- Carries the cold bath of a benchtop chiller between two cross walls, and shows as a recessed waist from z 354 to 377.
- Datum: bench level, middle of the cabinet's front; x right, y back, z up, in mm.
- Walls: tops at z 418.5, M4 at x ±80, y 49.5 and x ±85, y 455.
- Bath below, M4: x ±42, y 130 and 410; x ±130, y 190, 270, 350.
- Pump cover above: 164 x 236 about y 270, M4 at x ±74, y 170, 270, 370. The parts under it span x -61 to 58, y 212 to 348, and enter from above.
- Hood: lips 1 thick, inner edges x ±141.5. The 427 N machine may be lifted by them.
- Side panels: three T-tabs each, 20 wide, 1 thick, at z 353.5, y 87, 247, 407.
- Rear grille: M4 at x ±120, z 334, y 465.
- Front flap and bezel: two tongues each at x ±116, which enter the waist's front at y 35.5; the flap's are 16 x 2.5 at z 352.5, the bezel's 30 x 2.9 at z 378.
- Carriers of power supply and controller above: they share the bath's screws at x ±130, y 270 and 350; the controller's has one more M4 at x 130, y 430.
- Cables: grommets for 20 mm holes at x ±72, y 430. Earth: pressed-in M4 stud at x -102, y 420.
- Load 150 N; splashes of water-glycol. 2,000 a year.

The deck must hold 150 N across a 405 mm span and still have a large hole in its middle. Beside that hole only 150 mm of sheet remains. Flat and 1.5 mm thick, it could sag up to 150 x 405³ / (48 x 193,000 x 42) = 26 mm. The 82 mm side skirts prevent this and also form the visible waist.

It is laser-cut and bent from 316, since bath liquid can splash on it. The skirts meet at the corners with 0.5 mm gaps.

The opening of 132 x 204 mm passes the pump with its float and probe, and leaves a 16 mm ledge under the cover for a gasket. The rear skirt reaches down to z 324, because the grille's screws sit at z 334.

Eight 7.1 mm holes in the side skirts take pressed-in lugs, which catch the hood's lips: 427 / 8 = 53 N each when lifted. Slots of 21 x 1.6 mm admit the panels' tabs and let them slide 6 mm to hook.

The part in CadQuery (millimetres):

```python
"""Deck. Carries the bath; its skirts are the waist."""

import cadquery as cq

WIDTH = 310
SHOULDER = 354
HOOD_Z = 377
WAIST_X, WAIST_FRONT, WAIST_REAR = 141, 35.5, 465
SKIN_FRONT, SKIN_REAR = 24, 470  # ends of the side panels
SEAM = 0.5
SKIN, SHEET = 1, 1.5  # sheet thicknesses
WALL = 3
DECK_Z = 420
FRONT_WALL_Y, REAR_WALL_Y = 37.5, 446  # outer faces
TONGUE_X, FLAP_TONGUE, BEZEL_TONGUE = 116, 16, 30  # tongues of flap and bezel enter slots in the waist
PANEL_Y, PANEL_TABS = (SKIN_FRONT + SKIN_REAR) / 2, (-160, 0, 160)
TAB_NECK, PANEL_SLIDE = 8, 6  # the side panels slide forward, and their T-shaped tabs hook behind the waist
LUG_D = 7.1
LUG_YS = range(80, 411, 110)
CLEAR_4 = 4.5
CLINCH = {3: (4.2, 6.3, 1.5), 4: (5.4, 7.9, 2), 6: (8.7, 11, 4)}  # hole, body, height
BATH_W = 230
BATH_D = 250
BATH_Y = 270
COVER_W, COVER_D, COVER_LAP = 164, 236, 16
DECK_EARTH_AT = (-102, 420)
GROMMET_X, GROMMET_Y, GROMMET_D = 72, 430, 20

DECK_SCREWS = [(x, FRONT_WALL_Y + 12) for x in (-80, 80)]
BACK_SCREWS = [(x, REAR_WALL_Y + 9) for x in (-85, 85)]
BATH_X = BATH_W / 2 + 15
BATH_SCREWS = ([(x, BATH_Y + y) for x in (-42, 42) for y in (-BATH_D / 2 - 15, BATH_D / 2 + 15)]
               + [(x, BATH_Y - 80) for x in (-BATH_X, BATH_X)])
CARRIER_SCREWS = [(x, BATH_Y + y) for x in (-BATH_X, BATH_X) for y in (0, 80)] + [(BATH_X, 430)]
BATH_HOLES = BATH_SCREWS + CARRIER_SCREWS[:4]
COVER_SCREWS = [(x, BATH_Y + y) for x in (-74, 74) for y in (-100, 0, 100)]
LUGS = [(y, HOOD_Z + SKIN + SEAM + LUG_D / 2) for y in LUG_YS]
GRILLE_SCREWS = [(x, 334) for x in (-120, 120)]
GROMMETS = [(x, GROMMET_Y) for x in (-GROMMET_X, GROMMET_X)]


def strip(plane, origin, low, high, low_end, high_end, length):
    """Sheet bent down at both sides of the deck, with legs that end at the given heights."""
    return (
        cq.Workplane(plane, origin=origin)
        .polyline([
            (high, high_end), (high, DECK_Z), (low, DECK_Z), (low, low_end),
            (low + SHEET, low_end), (low + SHEET, DECK_Z - SHEET),
            (high - SHEET, DECK_Z - SHEET), (high - SHEET, high_end),
        ])
        .close()
        .extrude(length)
    )


def block(xs, ys, zs):
    spans = (xs, ys, zs)
    return (
        cq.Workplane("XY")
        .box(*[b - a for a, b in spans], centered=False)
        .translate(tuple(a for a, b in spans))
    )


across = (
    strip("XZ", (0, WAIST_REAR - 4, 0), -WAIST_X, WAIST_X, 338, 338, WAIST_REAR - WAIST_FRONT - 8)
    .edges("|Y and >>Z[-2]").fillet(SHEET)
    .edges("|Y and >Z").fillet(2 * SHEET)
)
along = (
    strip("YZ", (4 - WAIST_X, 0, 0), WAIST_FRONT, WAIST_REAR, 338, 324, 2 * WAIST_X - 8)
    .edges("|X and >>Z[-2]").fillet(SHEET)
    .edges("|X and >Z").fillet(2 * SHEET)
)
deck = across.union(along)

for x in (-WAIST_X, WAIST_X - SHEET):  # the skirts close the corners
    deck = deck.union(block((x, x + SHEET), (WAIST_FRONT + SHEET + SEAM, WAIST_REAR - SHEET - SEAM), (338, DECK_Z - 5)))
deck = deck.union(block((-WAIST_X, WAIST_X), (WAIST_FRONT, WAIST_FRONT + SHEET), (338, DECK_Z - 5)))
deck = deck.union(block((-WAIST_X, WAIST_X), (WAIST_REAR - SHEET, WAIST_REAR), (324, DECK_Z - 5)))

waist_front = cq.Workplane("XZ", origin=(0, WAIST_FRONT, 0))
for z, width, height in ((SHOULDER - 0.5, FLAP_TONGUE, 4.6), (HOOD_Z + 1, BEZEL_TONGUE, WALL + 0.6)):
    deck = deck.cut(waist_front.pushPoints([(-TONGUE_X, z), (TONGUE_X, z)]).rect(width + 1, height).extrude(-SHEET))
deck = deck.cut(waist_front.center(0, 363).rarray(30, 6, 2, 2).circle(1).extrude(-SHEET))

for y in PANEL_TABS:
    deck = deck.cut(
        cq.Workplane("XY")
        .box(WIDTH, TAB_NECK + 2 * PANEL_SLIDE + 1, 1.6)
        .translate((0, PANEL_Y + y + PANEL_SLIDE, SHOULDER - SKIN / 2))
    )

deck = deck.cut(
    cq.Workplane("XY", origin=(0, BATH_Y, DECK_Z))
    .rect(COVER_W - 2 * COVER_LAP, COVER_D - 2 * COVER_LAP)
    .extrude(-SHEET)
    .edges("|Z").fillet(10)
)

deck = (
    deck.copyWorkplane(cq.Workplane("XY", origin=(0, 0, DECK_Z)))
    .pushPoints(DECK_SCREWS + BACK_SCREWS + BATH_HOLES).hole(CLEAR_4, SHEET)
    .pushPoints(COVER_SCREWS + CARRIER_SCREWS[4:]).hole(CLINCH[4][0], SHEET)
    .pushPoints(GROMMETS).hole(GROMMET_D, SHEET)
    .pushPoints([DECK_EARTH_AT]).hole(4, SHEET)
)
deck = deck.cut(
    cq.Workplane("XZ", origin=(0, WAIST_REAR, 0))
    .pushPoints(GRILLE_SCREWS).circle(CLINCH[4][0] / 2).extrude(SHEET)
)
deck = deck.cut(cq.Workplane("YZ").pushPoints(LUGS).circle(LUG_D / 2).extrude(WIDTH / 2, both=True))

result = deck
```
